- Floor plate in the drive housing of a bed-top exercising machine: carries motor and electrics, and ties housing to beam.
- Datum: x along the machine, y from its centre, z from the bed.
- Beam underside at z 7; M5 threads at x 156 and 246, y ±19.
- Housing floor top at z 5; M4 screws from below at (100, 108), (220, -110), (222, 56), (100, -50).
- Gearmotor: output face x 74, 8 mm shaft at y 0, z 34; M4 at y -30 and 12, z 20 and 48, in rubber grommets with a groove 8 mm round and 2 mm wide. 0.9 N·m. It must lift out upward.
- Supply: M3 at (118, 69), (218, 111).
- Circuit board underside z 21; M3 at x 104 and 193, y -133 and -78.
- Earth terminal near (96, 50).
- Room: x to 264; half width 158 at x 86, 141 at 198, 129 at 232. Screw wells 15 mm round stand on the housing floor at (250, ±88); its 4 mm drain holes at (244, ±54) stay open.
- Carries about 160 N. 1,500 a year.

Between the housing floor and the beam there are exactly 2 mm, and the grommets want the same, so one 2 mm sheet serves both. S235 is cheap, folds easily and conducts, which makes the plate the earth point as well. It is laser-cut, folded once and zinc plated.

The motor needs a wall across its shaft. An upstand 60 mm wide rises at x 77 to z 57 with four 8 mm holes for the grommets. Its shaft slot is 10 mm wide and open at the top, so the motor can lift out.

The fold sits on a tongue 5 mm ahead of the floor's front edge, so it needs no relief cuts. The floor's outline steps in with the housing's curved sides, and beyond x 232 it narrows to 42 mm each side of the centre, clear of the screw wells and drains. Holes of 5.4 mm take clinched M4 nuts and 4.2 mm ones the board's standoffs, so nothing inside needs a spanner underneath.

CAD program (CadQuery, mm):

```python
"""Foot chassis."""

import math
import cadquery as cq

HIP = (926, 19)                         # hip hinge, x and z
BEAM_X = (136, 826)
CHASSIS_BOLTS = [(x, s * 19) for x in (156, 246, 730, 800) for s in (-1, 1)]
SCREW_Z = 34
M5_CLEAR = 5.5
MOUNT_HOLE = 8
MOTOR_SLOT = 10                         # open at the top, so that the motor lifts out once it has left the coupling
SHEET_T, CLINCH_HOLE, STANDOFF_HOLE = 2, 5.4, 4.2    # holes for self-clinching nuts M4 and standoffs M3
UPSTAND_X, MOTOR_BOLTS = 77, [(y, SCREW_Z + dz) for y in (-30, 12) for dz in (-14, 14)]
HINGE_STUDS = [(sx * 13, sy * 18) for sx in (-1, 1) for sy in (-1, 1)]
TRAY_BOLTS = [(100, 108), (220, -110), (222, 56), (100, -50), (715, -62), (715, 62), (885, -22), (885, 22)]
FLOOR_Z = 5
MIDDLE_X = sum(BEAM_X) / 2
BOARD_AT = (84, -138, 21)
BOARD_HOLES = [(x, y) for x in (20, 109) for y in (5, 60)]
SUPPLY_AT = (168, 90)
SUPPLY_HOLES = [(-50, -21), (50, 21)]
EARTH_AT = (96, 50)

SUPPLY_STUDS = [(SUPPLY_AT[0] + x, SUPPLY_AT[1] + y) for x, y in SUPPLY_HOLES]


def chassis_holes(foot):
    """(x, y, diameter, clinched) of each hole in this plate's floor if foot is true, else in the plate at the machine's other, hip end."""
    holes = [(*p, M5_CLEAR, False) for p in CHASSIS_BOLTS] + [(*p, CLINCH_HOLE, True) for p in TRAY_BOLTS]
    holes += [(BOARD_AT[0] + x, BOARD_AT[1] + y, STANDOFF_HOLE, True) for x, y in BOARD_HOLES]
    holes += [(*p, 3, True) for p in SUPPLY_STUDS]
    holes += [(*EARTH_AT, 4, True)] + [(HIP[0] + x, y, 4, True) for x, y in HINGE_STUDS]
    return [h for h in holes if (h[0] < MIDDLE_X) == foot]


UPSTAND_Y, UPSTAND_TOP, UPSTAND_ROOT = (-39, 21), 57, UPSTAND_X + 2 * SHEET_T

floor = (
    cq.Workplane("XY", origin=(0, 0, FLOOR_Z))
    .polyline([(UPSTAND_ROOT, UPSTAND_Y[0]), (86, UPSTAND_Y[0]), (86, -140), (198, -140), (232, -118), (232, -42), (257, -42),
               (257, 42), (232, 42), (232, 122), (86, 122), (86, UPSTAND_Y[1]), (UPSTAND_ROOT, UPSTAND_Y[1])])
    .close()
    .extrude(SHEET_T)
    .edges("|Z and (not <X)")
    .fillet(3)
)

holes = cq.Workplane("XY", origin=(0, 0, FLOOR_Z))
for x, y, d, _ in chassis_holes(True):
    holes = holes.moveTo(x, y).circle(d / 2)
floor = floor.cut(holes.extrude(SHEET_T))

# the upstand and its bend, inner radius SHEET_T
BEND_Z = FLOOR_Z + 2 * SHEET_T
DIAGONAL = SHEET_T * math.sqrt(0.5)
upstand = (
    cq.Workplane("XZ", origin=(0, UPSTAND_Y[0], 0))
    .moveTo(UPSTAND_ROOT, FLOOR_Z)
    .lineTo(UPSTAND_ROOT, FLOOR_Z + SHEET_T)
    .threePointArc((UPSTAND_ROOT - DIAGONAL, BEND_Z - DIAGONAL), (UPSTAND_X + SHEET_T, BEND_Z))
    .lineTo(UPSTAND_X + SHEET_T, UPSTAND_TOP)
    .lineTo(UPSTAND_X, UPSTAND_TOP)
    .lineTo(UPSTAND_X, BEND_Z)
    .threePointArc((UPSTAND_ROOT - 2 * DIAGONAL, BEND_Z - 2 * DIAGONAL), (UPSTAND_ROOT, FLOOR_Z))
    .close()
    .extrude(-(UPSTAND_Y[1] - UPSTAND_Y[0]))
)

motor_holes = (
    cq.Workplane("YZ", origin=(UPSTAND_X, 0, 0))
    .pushPoints(MOTOR_BOLTS)
    .circle(MOUNT_HOLE / 2)
    .extrude(SHEET_T)
)
motor_slot = (
    cq.Workplane("YZ", origin=(UPSTAND_X, 0, 0))
    .center(0, UPSTAND_TOP)
    .slot2D(2 * (UPSTAND_TOP - SCREW_Z) + MOTOR_SLOT, MOTOR_SLOT, 90)
    .extrude(SHEET_T)
)

result = floor.union(upstand).cut(motor_holes).cut(motor_slot)
```
